Behind its main bearing, a mower's 540 rpm drive shaft has a joint that must be covered on top and at the back, by a guard that one person can lift off without uncoupling the shaft. With y forward from the axle, z from the ground and x from the centreline, in mm, the joint is at y = 625, z = 880, and the shaft leaves rearward, 72 across, passing y = 412 at x = 22 and anywhere from z = 829 to 900 as the rear body moves; the deck is at z = 720, linkage plates end at y = 400, side sheets close the guard at x = ±187, and the next guard begins at y = 835 with its top at z = 1045; it lies over the side sheets, so it comes off first. The bearing stand offers two M8 threads at x = ±55, y = 760 in a shelf whose top is at z = 1042, and a bow handle has M8 threads 116 apart; 60 a year.

To come off upward over a coupled shaft, the rear wall needs a slot that is open at the bottom. The slot is 104 mm wide and centred at x = 24, which leaves at least 13 mm beside the shaft. It runs up into the sloping part, above the shaft's highest position, and ends in 45 mm corner radii. The price is an opening below the shaft, down to the deck and up to 144 mm high, and a smaller one above it. Through these alone, an arm could reach the turning yoke some 230 mm inside, where ISO 13857 asks for 850 mm. So there is an inner wall of 3 mm sheet at y = 595, where the shaft hardly moves. The wall closes the guard from side to side and from the deck to the top, but for a 160 mm hole at x = 3, z = 877 round the shaft's shield, which doesn't turn. It is split level with the hole's middle: the upper half is welded into the cover and lifts off with it, the lower half is bolted to the deck. That lower half is asked of the deck's designer: 3 mm sheet, 370 mm wide and up to z = 875, which leaves the cover 2 mm at each side and above it, with a foot on two M8 threads in the deck at x = ±110, y = 615. Until it is fitted, an arm can still get in under the shield, and the mower mustn't run. The shield reaches 50 mm in past the wall, the usual overlap for such shafts, and keeps at least 5 mm clear of the hole as the rear body moves.

Apart from the inner wall, the cover is one strip of 3 mm S235, 374 mm wide, laser cut and bent twice. Its top lies on the bearing stand's shelf, level with the next guard. A slope leads down to an upright wall at y = 412, 12 mm clear of the linkage plates, which stands on the deck. The front edge is at y = 833, 2 mm short of the next guard; with no gap, the two coated guards might not both seat. The side sheets' designer is asked to cut their upper corners back to y = 833 as well.

Two 9 mm holes take the fixing screws and two more the handle. The inner wall's upper half and the side sheets are welded on before powder coating.

CAD program (OpenSCAD, mm):

```openscad
// Centre cover; x forward from the axle, y up from the ground, z across from the centreline (the brief's y, z and x).

$fn = 96;
eps = 0.01;

GUARD_T = 3;
DECK_Z = 720;
COVER_Z = 1045;
COVER_HALF = 190;
COVER_REAR = 412;
COVER_FRONT = 833;  // the next guard begins 2 further on
COVER_BOLT = [55, 760];
HANDLE_SPAN = 116;
BEND_R = 4;  // inside the bends

CENTRE_COVER = [[COVER_FRONT, COVER_Z], [500, COVER_Z], [COVER_REAR, 950], [COVER_REAR, DECK_Z]];
COVER_HANDLE_Y = 620;
WALL_X = 595;
WALL_HOLE = [877, 3, 160];  // the inner wall's hole (y, z, d) round the shaft's shield

upper = CENTRE_COVER[1];
lower = CENTRE_COVER[2];
slope = atan2(upper.y - lower.y, upper.x - lower.x);
width = 2 * (COVER_HALF - GUARD_T);
depth = BEND_R + GUARD_T;  // of the cuts, to each side of the outer face

// The area under the cover, run on past its front and lower ends
module envelope() {
    front = COVER_FRONT + 4 * depth;
    bottom = DECK_Z - 4 * depth;
    polygon([[front, COVER_Z], upper, lower, [COVER_REAR, bottom], [front, bottom]]);
}

module profile() {
    intersection() {
        difference() {
            offset(r = BEND_R + GUARD_T) offset(delta = -BEND_R - GUARD_T) envelope();
            offset(r = BEND_R) offset(delta = -BEND_R - GUARD_T) envelope();
        }
        // Trims the two ends
        translate([0, DECK_Z]) square([COVER_FRONT, COVER_Z]);
    }
}

// The bent plate, its width centred on z = 0
module cover() {
    linear_extrude(width, center = true) profile();
}

// Bolt and handle holes in the top
module top() {
    for (s = [-1, 1], p = [COVER_BOLT, [HANDLE_SPAN / 2, COVER_HANDLE_Y]])
        translate([p[1], COVER_Z, s * p[0]])
            rotate([90, 0, 0])
                cylinder(d = 9, h = 2 * depth, center = true);
}

// Round-cornered notch in the sloping leg
module notch() {
    r = 45;
    translate([upper.x, upper.y, 0])
        rotate([90, 0, slope + 180])
            translate([norm(upper - lower) + 75, 24, 0])
                linear_extrude(2 * depth, center = true)
                    offset(r = r) square([240 - 2 * r, 104 - 2 * r], center = true);
}

// The notch goes on down through the rear leg
module rear() {
    translate([COVER_REAR, lower.y - 150, 24])
        cube([2 * depth, 300, 104], center = true);
}

// The inner wall's upper half, welded in under the top; the lower half stays on the deck
module wall() {
    hole_y = WALL_HOLE[0];
    hole_z = WALL_HOLE[1];
    hole_d = WALL_HOLE[2];
    wall_high = COVER_Z - GUARD_T - hole_y;
    difference() {
        translate([WALL_X - GUARD_T / 2, hole_y, -width / 2])
            cube([GUARD_T, wall_high + eps, width]);
        translate([WALL_X, hole_y, hole_z])
            rotate([0, 90, 0])
                cylinder(d = hole_d, h = 2 * GUARD_T, center = true, $fn = 192);
    }
}

union() {
    difference() {
        cover();
        top();
        notch();
        rear();
    }
    wall();
}
```
